We need the upper plate of an octocopter's centre frame. It closes a 38 mm deep sandwich of arm clamps and leg sockets, and the canopy stands on it. From the plate's centre, nose toward −y, in mm:

- M4 bolts drop in from above: on each 45° arm line at radii 67 and 115, 22 to either side; for the legs at (±82, ±39.3) and (±87.1, ±28.5).
- Canopy: M3 from above at radius 104 on the arm lines, under 11 mm posts; a 6 mm key peg at (40, 91).
- Antenna lead: 12 mm grommet at (0, 98).
- A flight controller, 42 square, sits below the centre. Its plugs and those round it must be mated by hand from above, out to radius 54 on the arm lines and at (±8, −43).
- A current sensor, 19 × 8, is taped underneath at (8, −63.5).

Room: 230 × 230. Each arm lifts 128 N at radius 693. Yearly need: 50.

The hand access decides this plate. Its middle is one octagonal opening, 104 mm across the flats and 54 mm from centre to each facet, so the controller's plugs and those round it can be reached from above.

The ring that is left carries the arms' moment as compression: 128 N × 0.693 m over 40 mm between the plates' mid-planes is 2.2 kN an arm. In 2 mm 6061-T6 that is a low stress, and the bolted clamps keep the sheet from buckling.

It is laser cut to 218 × 212 mm. Frame bolts pass through 4.5 mm clearance holes. The canopy's M3 screws have no reachable back side, so clinch nuts go into 4.2 mm holes, drilled in a jig. The key peg gets a 7 mm hole, loose enough for a printed peg. Four more windows take out weight, and the front one leaves a 15 mm bridge for the sensor.

The part in build123d (millimetres):

```python
"""Top plate."""

import math
from build123d import *

ARM_Z = 410  # arm and boom axes above the floor
CLAMP_R = (67, 115)  # the two saddles of a root clamp
CLAMP_BOLT = 22
PLATE_T = 2
TOP_PLATE = (109, 106, 124)
CANOPY_SCREW_R = 104
CANOPY_KEY, KEY_PEG = (40, 91), (6, 8)  # a peg through the top plate lets the canopy, with its compass, sit one way only
GROMMETS = {"aerial": (4, 2.5, 1, 6.5, 1.2), "belly": (6, 4, 1.5, 9, 1.5), "plate": (12, 8, 2, 15, 2)}  # hole, bore, panel, flange, its thickness
MAST_Y = 98
SKID_X = 222
SKID_Z = 18
TEE_Y = 98
LEG_TILT = 18.7
LEG_AZIMUTH = 25
SOCKET_BOLT = (-19, 6)
CLEAR = {3: 3.4, 4: 4.5}
CLINCH = {3: (4.2, 6.3, 1.5), 4: (5.4, 7.9, 2)}  # a clinch nut's hole, body and height
SIDES = (1, -1)
CORNERS = [(1, 1), (-1, 1), (-1, -1), (1, -1)]


def polar(r, angle):
    return r * math.cos(math.radians(angle)), r * math.sin(math.radians(angle))


def turned(point, angle):
    c, s = polar(1, angle)
    return point[0] * c - point[1] * s, point[0] * s + point[1] * c


def four(x, y):
    return [(sx * x, sy * y) for sx, sy in CORNERS]


ARM_ANGLES = (45, 135, 225, 315)
LEG_RUN = math.tan(math.radians(LEG_TILT))  # outward for each mm down
LEG_HEAD = (SKID_X - polar(LEG_RUN * (ARM_Z - SKID_Z), LEG_AZIMUTH)[0], TEE_Y - polar(LEG_RUN * (ARM_Z - SKID_Z), LEG_AZIMUTH)[1])
LEG_ANGLES = (LEG_AZIMUTH, 180 - LEG_AZIMUTH, 180 + LEG_AZIMUTH, -LEG_AZIMUTH)
CANOPY_SCREWS = [polar(CANOPY_SCREW_R, a) for a in ARM_ANGLES]
CLAMP_BOLTS = [turned((r, s * CLAMP_BOLT), a) for a in ARM_ANGLES for r in CLAMP_R for s in SIDES]


def by_legs(out, across=0):
    """A point beside each leg's head, in plan."""
    return [(x + turned((out, across), a)[0], y + turned((out, across), a)[1]) for (x, y), a in zip(four(*LEG_HEAD), LEG_ANGLES)]


SOCKET_BOLTS = [p for s in SIDES for p in by_legs(SOCKET_BOLT[0], s * SOCKET_BOLT[1])]
FRAME_SCREWS = CLAMP_BOLTS + SOCKET_BOLTS


def octagon(w, l, facet, r):
    """The body's plan: a rectangle with a facet square to each arm."""
    reach = facet * math.sqrt(2)
    with BuildSketch() as plan:
        Polygon((w, reach - w), (reach - l, l), (l - reach, l), (-w, reach - w), (-w, w - reach), (l - reach, -l), (reach - l, -l), (w, w - reach), align=None)
        fillet(plan.vertices(), r)
    return plan.sketch


with BuildPart() as plate:
    with BuildSketch():
        add(octagon(*TOP_PLATE, 6))
        add(octagon(52, 52, 54, 6), mode=Mode.SUBTRACT)
        with Locations((0, 75), (0, -80)):
            RectangleRounded(50, 26, 8, mode=Mode.SUBTRACT)
        with Locations((82, 0), (-82, 0)):
            RectangleRounded(38, 34, 8, mode=Mode.SUBTRACT)
        with Locations((0, MAST_Y)):
            Circle(GROMMETS["plate"][0] / 2, mode=Mode.SUBTRACT)
        for d, spots in ((CLEAR[4], FRAME_SCREWS), (CLINCH[3][0], CANOPY_SCREWS), (KEY_PEG[0] + 1, [CANOPY_KEY])):
            with Locations(*spots):
                Circle(d / 2, mode=Mode.SUBTRACT)
    extrude(amount=PLATE_T)

result = plate.part
```
